This shaft carries a quarter turn from a hand lever inside a plug-in tap-off box to a clamping leg behind the trunking's rail. Measured from the back wall's outer face, the lever (3.4 mm thick, 8.15 mm square hole) seats 158.3 mm forward; an interlock slider with 8.4 mm slots lies 155 to 156.9 mm forward and may engage only when the clamp is shut; a shelf with a 10.5 mm hole reaches from there to 153.1 mm; a bush of 11.3 mm bore runs from 5.5 mm forward to 10.7 mm behind, where the leg takes the next 22 mm. The shaft enters from behind through the bush's fitted 11 x 1.5 O-ring (13.5 mm seat, 10.5 mm free bore), which keeps IP55, and an 80 N spring stack 1.7 mm long pushes it forward off the bush's inner end; allow 12 N·m by hand, and 4,000 a year.

Bright bar of 11.1 mm runs in the bush as it comes and squeezes the O-ring by 0.3 mm. The first 10 mm are turned to 10.2, which passes the fitted ring and fits the shelf. An 18° cone then opens the ring gently.

Two flats, 8 mm apart, let the slider's slots on when the clamp is shut. A quarter turn away, the 10.2 mm width bars them. A second pair of flats makes a square for the lever, 0.2 mm shorter than the lever is thick, so a screw in the M6 end thread pulls the lever against its shoulder.

A circlip in a 9 mm groove takes the spring's push. The groove's unloaded side has a second cone, so the O-ring isn't cut there.

The thread leaves 1 mm of metal at the flats. As a thin tube, 12,000/(2 x 44 x 1) = 136 N/mm², against about 205 for S355 in shear. Zinc plating follows once the leg is welded on.

The part in CadQuery (millimetres):

```python
"""Clamp shaft. It goes through its O-ring journal first: a cone opens the ring, and another leads it out of the circlip's groove.

Z = 0 is the lever's end, 161.5 forward of the back wall's outer face, and Z rises toward the leg.
Levels named _Y are measured from the door's face, which lies D forward of that same wall face."""

from math import radians, tan
import cadquery as cq

PLATE = 1.9
HEAVY = 3.42
SHIM_T = 0.5
WAVE_H = 0.7
SEAL_LEAD = tan(radians(18))  # slope of the lead-ins for O-rings, ISO 3601-2
D = 200
SHAFT_D = 11.112
SHAFT_FLATS = 8
SHAFT_TAP = 16
SHAFT_DRILL = 22
STAND_OFF = 8
TRUNK_RAIL = 3
RAIL_BACK, PINCH = STAND_OFF + TRUNK_RAIL, 0.3  # the rails push the shut legs out against their springs
BUSH_L = RAIL_BACK - PINCH
SPIGOT_L = 5.5
LEG_FORK = 22
SHELF_Y = 45
LEVER_Y, SQUARE_L = SHELF_Y - PLATE - 1.4, HEAVY - 0.2  # the lever sits on a square, against a shoulder and clear of the slider
SHAFT_Y = LEVER_Y - SQUARE_L
SHAFT_FLAT_L = SHELF_Y - SHAFT_Y + 0.8
SHAFT_L = D + BUSH_L + LEG_FORK - SHAFT_Y
JOURNAL_D, JOURNAL_L = 10.2, 10  # the milled end clears the fitted O-ring's bore of 10.5
SHAFT_LEAD = (SHAFT_D - JOURNAL_D) / 2 / SEAL_LEAD
SHAFT_NOSE = [(JOURNAL_D - 0.8, 0), (JOURNAL_D, 0.4), (JOURNAL_D, JOURNAL_L), (SHAFT_D, JOURNAL_L + SHAFT_LEAD)]
CIRCLIP_Y = D - SPIGOT_L - 2 * SHIM_T - WAVE_H
SHAFT_GROOVE = (9, CIRCLIP_Y - 1.1 - SHAFT_Y, 1.15)  # diameter, start and width for DIN 6799 9

groove_d, start, width = SHAFT_GROOVE
outline = [
    (0, 0),
    *SHAFT_NOSE,
    (SHAFT_D, start),
    (groove_d, start),
    (groove_d, start + width),
    (JOURNAL_D, start + width),
    (SHAFT_D, start + width + SHAFT_LEAD),
    (SHAFT_D, SHAFT_L),
    (0, SHAFT_L),
]
flats = (
    cq.Workplane("XY")
    .rarray(1, SHAFT_FLATS + SHAFT_D, 1, 2)
    .box(SHAFT_D, SHAFT_D, SHAFT_FLAT_L, centered=(True, True, False))
)
square = (
    cq.Workplane("XY")
    .rarray(SHAFT_FLATS + SHAFT_D, 1, 2, 1)
    .box(SHAFT_D, SHAFT_D, SQUARE_L, centered=(True, True, False))
)

result = (
    cq.Workplane("XZ")
    .polyline([(d / 2, z) for d, z in outline])
    .close()
    .revolve(360, (0, 0), (0, 1))
    .cut(flats)
    .cut(square)
    .faces("<Z")
    .workplane()
    .hole(6, SHAFT_TAP)
    .faces("<Z")
    .workplane()
    .hole(5, SHAFT_DRILL)
)
```
